Short post wanted, to hold a lamp bracket above the deck of a survey rover.

- **Below:** a 6 mm deck plate with two 6.6 mm holes, 16 mm apart in the fore-and-aft direction. Screws come up from underneath.
- **In front:** a flat 6 mm bracket, fixed by two M5 screws at 41 mm and 70 mm above the deck. The bracket's back lies 15 mm forward of the midpoint between the deck holes.
- **Load:** lamp and bracket weigh about 1.1 kg, centred 54 mm above the deck and, from the midpoint between the deck holes, about 60 mm to the rover's right and 40 mm forward. Driving shocks reach 3 g in any direction.
- **Surroundings:** sea water and spray.

Twenty rovers a year, one post on each.

At 3 g the lamp pushes with about 32 N. Its centre lies 90 mm from the middle of the post's foot (54 up, 60 sideways, 40 forward), so the worst direction gives 2.9 N m, or little more than 2 MPa at a corner of the bar below. Almost any bar would carry that, so the threads set the size.

I take 6061-T6 flat bar, 18 by 30 mm, sawn and faced to 77 mm. The 30 mm runs fore and aft: it brings the front face to the bracket and leaves 4 mm of metal outside each M6 thread. The 18 mm width leaves 6 mm beside them. The top stands 7 mm above the upper bracket screw.

Two M6 threads, 16 mm deep, enter from below, and two M5 threads, 12 mm deep, from the front. The M6 drillings end about 20 mm up, well under the lower M5 at 41 mm, so they never meet. All four are blind. The bar keeps its stock section, and only its ends are faced.

The model, in CadQuery:

```python
"""Lamp post."""

import cadquery as cq

SIGNAL_PORT, POWER_PORT = 11.11, 15.88
PITCH = {3: 0.5, 4: 0.7, 5: 0.8, 6: 1, 8: 1.25, 10: 1.5, 12: 1.75, SIGNAL_PORT: 1.27, POWER_PORT: 1.411}
CORE = {3: 2.5, 4: 3.3, 5: 4.2, 6: 5, 8: 6.8, 10: 8.5, 12: 10.2, SIGNAL_PORT: 9.9, POWER_PORT: 14.5}
DECK_Z = 358
LAMP_AT = (-113, -360, 412)
ARM_SCREWS = [(61, 16), (61, -13)]
POST = (18, 30, 77)
POST_SCREWS = 8


def blind_threads(plane, points, d, depth):
    """The tap drill goes two pitches past the thread and ends in its point."""
    drilled = depth + 2 * PITCH[d]
    thread = (
        cq.Workplane("XZ")
        .polyline([
            (0, 0),
            (d / 2, 0),
            (d / 2, -depth),
            (CORE[d] / 2, -depth),
            (CORE[d] / 2, -drilled),
            (0, -drilled - 0.3 * CORE[d]),
        ])
        .close()
        .revolve(360, (0, 0), (0, 1))
        .val()
    )
    return (
        cq.Workplane(plane)
        .pushPoints(points)
        .eachpoint(lambda loc: thread.moved(loc), useLocalCoordinates=True)
    )


def make_lamp_post():
    underside = cq.Plane(origin=(0, 0, 0), xDir=(1, 0, 0), normal=(0, 0, -1))
    front = cq.Plane(origin=(0, -POST[1] / 2, 0), xDir=(1, 0, 0), normal=(0, -1, 0))
    return (
        cq.Workplane("XY")
        .box(*POST, centered=(True, True, False))
        .cut(blind_threads(underside, [(0, side * POST_SCREWS) for side in (1, -1)], 6, 16))
        .cut(blind_threads(front, [(0, LAMP_AT[2] - DECK_Z + z) for _, z in ARM_SCREWS], 5, 12))
    )


result = make_lamp_post()
```
